A push handle stands on the rear of a cart's deck, on two uprights. Design the upright; we need 300 a year. Heights are from the deck.

A foot rail, 30 x 30, butts against the front face with its axis at height 15. An arm of the same section butts against the rear face at height 637 and carries the grip. Both have an M8 thread in the middle of the end that meets the upright. Cross rails, also 30 x 30, join the two uprights at heights 130 and 637. At the foot, a corner bracket on top of the foot rail and a 4 mm steel knee plate on the inner faces are screwed to the slots of upright and foot rail.

A worker may push the grip with 400 N, shared by both uprights. Customers will add tablets, scanners and baskets at heights of their own choice, without drilling. A switch lead, 3 mm thick, must run down one upright, out of harm's way. Indoor use, bare hands.

Accessories at any height call for a slot along the whole length, so the post is 30 x 30 profile with four 8 mm slots, in 6063-T6. The slots also take the brackets of the cross rails and hide the switch lead.

Each post carries 200 N at a lever of 622, or 124 N m. The section's modulus is about 2,100 mm³, so the stress is near 60 MPa, well within this alloy.

The post is sawn to 652, which brings its top flush with the arm's. The foot rail and arm are held by M8 screws whose heads lie in the slots. A 7 mm hole through the post, 15 from each end, lets the key reach those heads. At the foot the M8 screw only draws the joint together: 15 from the foot rail's edge, it would have to pull with 8.3 kN to hold 124 N m, too much for the slot's 2.2 mm lips. The corner bracket and knee plate take that moment, and must be on before anyone pushes the grip. Sawing and two drilled holes are the whole job, and the post has no top or bottom to mix up.

The model, in build123d:

```python
"""Post."""

from functools import cache
from build123d import *

PROFILE, PROFILE_R, CORE_D, CORNER_HOLE_D, CORNER_HOLE_AT = 30, 2, 6.8, 3.5, 11.6
SLOT_W, SLOT_LIP, SLOT_ROOM, SLOT_SIDE, SLOT_DEPTH, SLOT_FLOOR = 8.2, 2.2, 16.5, 5.2, 9, 8.9
POST_L = 652
KEY_HOLE_D = 7
UP = (0, 0, 1)
REAR = (1, 0, 0)
RIGHT = (0, 1, 0)
HANGING = (Align.CENTER, Align.CENTER, Align.MAX)


def at(x, y, z, way=UP, along=None):
    """A place whose z axis points that way."""
    return Location(Plane((x, y, z), x_dir=along or (RIGHT if way[0] else REAR), z_dir=way))


def rounded(corners):
    """A sketch through the corners (u, v) or (u, v, radius)."""
    with BuildSketch() as shape:
        with BuildLine():
            Polyline(*[c[:2] for c in corners], close=True)
        make_face()
        for u, v, radius in (c for c in corners if len(c) > 2):
            fillet(shape.vertices().sort_by_distance((u, v, 0))[0], radius)
    return shape.sketch


def holes(places, d, depth):
    """Holes that go in against each place's z axis."""
    with Locations(*places):
        Cylinder(d / 2, depth, align=HANGING, mode=Mode.SUBTRACT)


@cache
def profile_section():
    top = PROFILE / 2
    flank = [(SLOT_W / 2, top + 1), (SLOT_W / 2, top - SLOT_LIP), (SLOT_ROOM / 2, top - SLOT_LIP, 0.5), (SLOT_ROOM / 2, top - SLOT_SIDE, 0.5), (SLOT_FLOOR / 2, top - SLOT_DEPTH, 0.5)]
    slot = rounded([(-u, *rest) for u, *rest in flank] + flank[::-1])
    with BuildSketch() as section:
        RectangleRounded(PROFILE, PROFILE, PROFILE_R)
        with PolarLocations(0, 4):
            add(slot, mode=Mode.SUBTRACT)
        Circle(CORE_D / 2, mode=Mode.SUBTRACT)
        with GridLocations(2 * CORNER_HOLE_AT, 2 * CORNER_HOLE_AT, 2, 2):
            Circle(CORNER_HOLE_D / 2, mode=Mode.SUBTRACT)
    return section.sketch


def keyed_length(length):
    """A length with a hole near each end, through which a key reaches the connector screws"""
    with BuildPart() as bar:
        extrude(profile_section(), length)
        holes([at(PROFILE / 2, 0, z, REAR) for z in (PROFILE / 2, length - PROFILE / 2)], KEY_HOLE_D, PROFILE)
    return bar.part


@cache
def make_post():
    return keyed_length(POST_L)


result = make_post()
```
